The floor of a robot's tipping tray carries up to 0.1 kg, usually a 33 mm foam ball that should not roll about while the robot drives. From its middle, with y to the rear, two M4 screws at (±8, −32) hold it to the tilting arm, and M4 screws from below at (±24, ±24) and (±24, 32) hold corner pieces for three rails, whose inner faces stand at x = ±36 and y = 44; the front stays open for unloading. Pupils also bolt their own parts on to it, with M4 screws on an 8 mm grid, and 50,000 are needed a year.

Every screw position given falls on the 8 mm grid, so the plate is that grid: 7 by 9 holes on 56 × 72 mm. Its edges stop 8 mm short of the rails, a gap that a 33 mm ball cannot pass.

Of the 63 holes, 52 are 4.1 mm for M4 screws. The other 11 are 8 mm, and seven of them steady the ball: sitting in one, it stays until the tray leans by asin(4/16.5) = 14°. The four at (±16, ±24) cannot seat it, because the corner pieces' feet, 4 mm high, begin right at their edge, at x = ±20.

The weakest row lies 8 mm behind the front screws, where three large and four small holes leave 15.6 mm of metal. A load at the rear rail and the tray's own weight bend it there with about 70 N mm, or 70 × 6 / (15.6 × 2²) = 7 MPa. That is little for 6061-T6 at 2 mm.

A flat part with this many holes suits stamping at this volume, with all of them pierced in a follow-on die. The corners have a 2 mm radius.

The part in CadQuery (millimetres):

```python
"""Tray plate."""

import cadquery as cq

GRID = 8
HOLE = 4.1
BIG_HOLE = 8
SHEET = 2
SIDES = (1, -1)
TRAY_HOLES = (7, 9)
PLATE_R = 2


def grid(columns, rows, at=(0, 0)):
    return [(at[0] + (i - (columns - 1) / 2) * GRID, at[1] + (j - (rows - 1) / 2) * GRID) for i in range(columns) for j in range(rows)]


TRAY_BIG = [(s * 2 * GRID, k * GRID) for s in SIDES for k in (-3, -1, 1, 3)] + [(0, k * GRID) for k in (-3, 0, 3)]
TRAY_SMALL = [p for p in grid(*TRAY_HOLES) if p not in TRAY_BIG]

plate = (
    cq.Workplane("XY")
    .box(*(n * GRID for n in TRAY_HOLES), SHEET, centered=(True, True, False))
    .edges("|Z")
    .fillet(PLATE_R)
    .faces(">Z")
    .workplane(origin=(0, 0, 0))
    .pushPoints(TRAY_SMALL)
    .hole(HOLE)
    .pushPoints(TRAY_BIG)
    .hole(BIG_HOLE)
)

result = plate
```
